A sputter coater lets gas into its vacuum chamber through three solenoid valves, which share one block. Argon feeds the flush valve and also goes on to a separate needle valve, from where it returns to the bleed valve. Nitrogen feeds the vent valve. All three outlets join and lead to the chamber.

- Valves: base 30 × 15 mm; outlet port in its middle, inlet port 6.5 mm away along the length, each sealed by a 3 × 1 mm O-ring. Two M3 screws, 23 mm apart, enter 6 mm.
- Restrictors: 2.5 mm across, 5 long, one pressed in under each valve's inlet; all gas must pass them.
- Tube fittings: M5, thread 4 mm long, 10 across flats. Three supplies at the rear, the needle valve's branch at the front, the outlet at the right.
- Console floor: M4 screws from below, entering 6 mm, at (8, 8.5) and (−8, −8.5) mm from the block's middle, x rearward, y left.
- Supplies at 0.7 bar over atmosphere; outlet under vacuum.
- 150 a year, used at 15 to 25 °C.

Three supplies must stay apart while three outlets join, so the passages lie on two levels. The supplies are drilled 8 mm above the base, and one outlet gallery runs lengthwise at 17 mm. Both are 4.2 mm bores, which leaves 4.8 mm of metal between them.

The block is 30 × 56 × 25 mm, milled from 6061-T6. It is left bare and washed, since its outlet side sees vacuum. Valves at 17 mm pitch stand 2 mm apart.

- Every bore starts at a fitting or under a valve and ends inside the block, so none needs a plug that could leak.
- The branch bore crosses the block below the gallery and meets the first argon supply.
- Under each inlet a reamed 2.5 mm seat, 5.5 mm deep, holds the restrictor 0.5 mm below the face, clear of the valve.
- The two M4 floor threads sit midway between neighbouring supply bores, with 4 mm of wall to the M5 threads.

CAD program (build123d, mm):

```python
"""Manifold."""

from build123d import *

UP, DOWN, REAR, FRONT, LEFT, RIGHT = (0, 0, 1), (0, 0, -1), (1, 0, 0), (-1, 0, 0), (0, 1, 0), (0, -1, 0)
ON, UNDER = (Align.CENTER, Align.CENTER, Align.MIN), (Align.CENTER, Align.CENTER, Align.MAX)
BOTH = (1, -1)
PITCH = {3: 0.5, 4: 0.7, 5: 0.8, 8: 1.25}


def spot(x, y, z, way=UP):
    """A place whose z axis looks that way."""
    return Location(Plane((x, y, z), x_dir=LEFT if way[0] else REAR, z_dir=way))


def out(places, by):
    """The same places, shifted along their own z."""
    return [place * Pos(0, 0, by) for place in places]


MANIFOLD_W = 30
MANIFOLD_L = 56
MANIFOLD_H = 25
VALVE_PITCH = 17
VALVE_BASE = 10
VALVE_BORE = 2
VALVE_IN, FEED_Z, GALLERY_Z, FITTING_TAP = 6.5, 8, 17, 6
VALVES = [Pos(0, k * VALVE_PITCH, MANIFOLD_H) for k in (-1, 0, 1)]
VALVE_PORTS = [Pos(VALVE_IN, 0), Pos(0, 0)]
VALVE_SCREWS = [spot(i * 11.5, 0, VALVE_BASE) for i in BOTH]
JET_D = 2.5
JET_SEAT = 5.5
JETS, JET_PILOT = [valve * VALVE_PORTS[0] for valve in VALVES], (JET_D - 0.1, JET_SEAT + 0.5)
MANIFOLD_FEEDS = [spot(MANIFOLD_W / 2, k * VALVE_PITCH, FEED_Z, REAR) for k in (-1, 0, 1)]
MANIFOLD_BRANCH = spot(-MANIFOLD_W / 2, -VALVE_PITCH, FEED_Z, FRONT)  # argon on to the needle valve
MANIFOLD_OUTLET = spot(0, -MANIFOLD_L / 2, GALLERY_Z, RIGHT)
MANIFOLD_PORTS = [*MANIFOLD_FEEDS, MANIFOLD_BRANCH, MANIFOLD_OUTLET]
MANIFOLD_SCREWS = [spot(i * 8, i * VALVE_PITCH / 2, 0, DOWN) for i in BOTH]
MANIFOLD_BORES = {"feeds": (MANIFOLD_FEEDS, MANIFOLD_W / 2 - VALVE_IN + 2), "branch": ([MANIFOLD_BRANCH], MANIFOLD_W / 2 + VALVE_IN),
                  "gallery": ([MANIFOLD_OUTLET], MANIFOLD_L / 2 + VALVE_PITCH + 2)}  # M5 ports, and how deep they are drilled
MANIFOLD_DROPS = [([valve * port for valve in VALVES], MANIFOLD_H - z) for port, z in zip(VALVE_PORTS, (FEED_Z, GALLERY_Z))]
MANIFOLD_THREADS = {"valves": ([valve * place for valve in VALVES for place in out(VALVE_SCREWS, -VALVE_BASE)], 3, 7), "chassis": (MANIFOLD_SCREWS, 4, 7.5)}


def drill(places, d, depth):
    with Locations(*places):
        Cylinder(d / 2, depth, align=UNDER, mode=Mode.SUBTRACT)


def tap(places, d, depth):
    """Blind threads, drilled three pitches deeper."""
    drill(places, d, depth)
    drill(places, d - PITCH[d], depth + 3 * PITCH[d])


with BuildPart() as manifold:
    Box(MANIFOLD_W, MANIFOLD_L, MANIFOLD_H, align=ON)
    for ports, depth in MANIFOLD_BORES.values():
        drill(ports, 5 - PITCH[5], depth)
    drill(MANIFOLD_PORTS, 5, FITTING_TAP)  # M5
    for ports, depth in MANIFOLD_DROPS:
        drill(ports, VALVE_BORE, depth)
    drill(JETS, *JET_PILOT)
    drill(JETS, JET_D, JET_SEAT)  # H7
    for threads in MANIFOLD_THREADS.values():
        tap(*threads)

result = manifold.part
```
